A steered wheel of an 80 kg payload robot hangs on this lower suspension arm, which also carries the spring. Measure from the midpoint of its hinge line.

The hinges lie 52 mm to each side, in brackets 30.2 mm wide inside, on plastic bushes of 14 mm outside diameter with 1 mm flanges. The bushes turn on steel sleeves 29.9 mm long, and the hinge bolts draw the brackets on to these. A ball joint sits 128.5 mm outward; it presses into a 25 mm bore, with its flange 6 mm below the ball's centre. The shock's foot is 75 mm outward: an eye of 24 mm diameter and a 29.9 mm wide stack, on an 8 mm bolt parallel to the hinges, with the shock rising inward. Its spring seat, 40 mm in diameter and 25 mm from the bolt, dips between the arm's legs when the wheel hangs.

At full stroke the spring presses with 1.25 kN and the ball joint carries up to 670 N. Kerbs add 430 N fore and aft. Left and right wheels both need the arm: 400 a year, for mud and road salt.

Spring, ball joint and hinges all lie near one plane, so a flat arm routed from 6061-T6 plate suits them. Plate 20 mm thick leaves 3 mm above and below each bush bore. The two hinge eyes are 27.7 mm long; with two flanges that makes 29.7, which leaves 0.2 mm of play once the 30.2 mm bracket is drawn on to its 29.9 mm sleeve.

The shock's foot sits in a 30 mm slot that is open toward the hinges, as the shock leans that way. Its cheeks are 17 mm thick. One is drilled 8.1 mm and the other tapped M8, so the screw needs no nut and draws them on to the stack.

The ball joint's eye is milled to 12 mm, which puts its face 6 mm from the ball's centre, where the flange seats. At the step, where the arm is 47 mm wide, it bears 670 x 24/(47 x 12²/6) = 14 MPa. It is milled equally from above and below, so the arm is turned over for the other side.

CAD program (OpenSCAD, mm):

```openscad
// Front lower wishbone.

$fn = 96;
eps = 0.01;

AXLE_Z = 162;
LOWER_PIVOT = [121, 165];
BRACKET_AT = [-52, 52];
OUTER_Y = 241;  // ball joint
OUTER_DZ = 43;
FORK_W = 30;
ARM_T = 20;
ARM_END_R = 8;
ARM_CORNER_R = 5.5;
EYE_W = 27.7;
BUSH_D = 14;
FRONT_SHOCK_S = 75;  // from the pivot along the lower wishbone
LOWER_JOINT_D = 25;
JOINT_EYE_R = 19;
JOINT_EYE_T = 12;
JOINT_EYE_STEP = 24;  // its eye bears 14 MPa at the step
SHOCK_ROOM = 16;

length = norm([OUTER_Y, AXLE_Z - OUTER_DZ] - LOWER_PIVOT);
e = EYE_W / 2;
slot = FORK_W / 2;
s = FRONT_SHOCK_S;

// The points of an arc that rounds corner p between its neighbours a and b.
function corner(a, p, b, r) =
    let (
        u = (a - p) / norm(a - p),
        v = (b - p) / norm(b - p),
        half = acos(u * v) / 2,
        centre = p + (u + v) / norm(u + v) * r / sin(half),
        start = p + u * r / tan(half) - centre,
        from = atan2(start[1], start[0]),
        sweep = sign(u[1] * v[0] - u[0] * v[1]) * (180 - 2 * half),
        steps = max(2, ceil(abs(sweep) * $fn / 360))
    )
    [for (i = [0 : steps])
        let (t = from + sweep * i / steps)
        centre + r * [cos(t), sin(t)]];

// A flat face through points; a point's third number rounds its corner.
module outline(points) {
    n = len(points);
    xy = [for (p = points) [p[0], p[1]]];
    polygon([for (i = [0 : n - 1])
        each points[i][2] > 0
            ? corner(xy[(i + n - 1) % n], xy[i], xy[(i + 1) % n], points[i][2])
            : [xy[i]]]);
}

function flip(points) =
    [for (i = [len(points) - 1 : -1 : 0]) [-points[i][0], points[i][1], points[i][2]]];

// The wishbone from above: x along the pivots, y out toward the wheel.
module arm_outline() {
    r = ARM_CORNER_R;
    back = -ARM_T / 2;
    u0 = BRACKET_AT[0];
    u1 = BRACKET_AT[1];
    eye = [
        [slot + 17, s - 10, r],
        [slot + 17, s + 10, r],
        [JOINT_EYE_R, length - 14, 20],
        [JOINT_EYE_R, length + JOINT_EYE_R, JOINT_EYE_R - 1]
    ];
    outer = concat([[u1 + e, 22, 12]], eye);
    inner = [
        [slot, s + SHOCK_ROOM, r],
        [slot, s - 10, 0],
        [23, s - 19, r],
        [u1 - e, 18, 12]
    ];
    outline(concat(
        [[u1 + e, back, 0]], outer, flip(outer), [[u0 - e, back, 0]],
        [[u0 + e, back, 0]], flip(inner), inner, [[u1 - e, back, 0]]
    ));
}

// The wishbone from the side: rounded at the pivots, stepped down to the joint eye.
module side_outline() {
    hull() {
        for (side = [-1, 1])
            translate([ARM_END_R - ARM_T / 2, side * (ARM_T / 2 - ARM_END_R)])
                circle(r = ARM_END_R);
        translate([0, -ARM_T / 2])
            square([length - JOINT_EYE_STEP, ARM_T]);
    }
    translate([0, -JOINT_EYE_T / 2])
        square([length + JOINT_EYE_R + 1, JOINT_EYE_T]);
}

// A through hole along x, from point.
module bore(point, diameter, depth) {
    translate(point - [eps, 0, 0])
        rotate([0, 90, 0])
            cylinder(d = diameter, h = depth + 2 * eps);
}

// The ball joint's seat, chamfered at both faces.
module joint_bore() {
    r = LOWER_JOINT_D / 2;
    face = JOINT_EYE_T / 2;
    rotate_extrude()
        polygon([
            [0, -face - eps],
            [r + 0.5 + eps, -face - eps],
            [r, -face + 0.5],
            [r, face - 0.5],
            [r + 0.5 + eps, face + eps],
            [0, face + eps]
        ]);
}

difference() {
    // the same from both sides, as the piece is turned over for the left
    intersection() {
        linear_extrude(ARM_T + 2, center = true)
            arm_outline();
        rotate([90, 0, 90])
            linear_extrude(2 * (BRACKET_AT[1] + e + 1), center = true)
                side_outline();
    }
    for (u = BRACKET_AT)
        bore([u - e, 0, 0], BUSH_D, EYE_W);
    translate([0, length, 0])
        joint_bore();
    bore([-slot - 17, s, 0], 8.1, 17);
    bore([slot, s, 0], 8, 17);
}
```
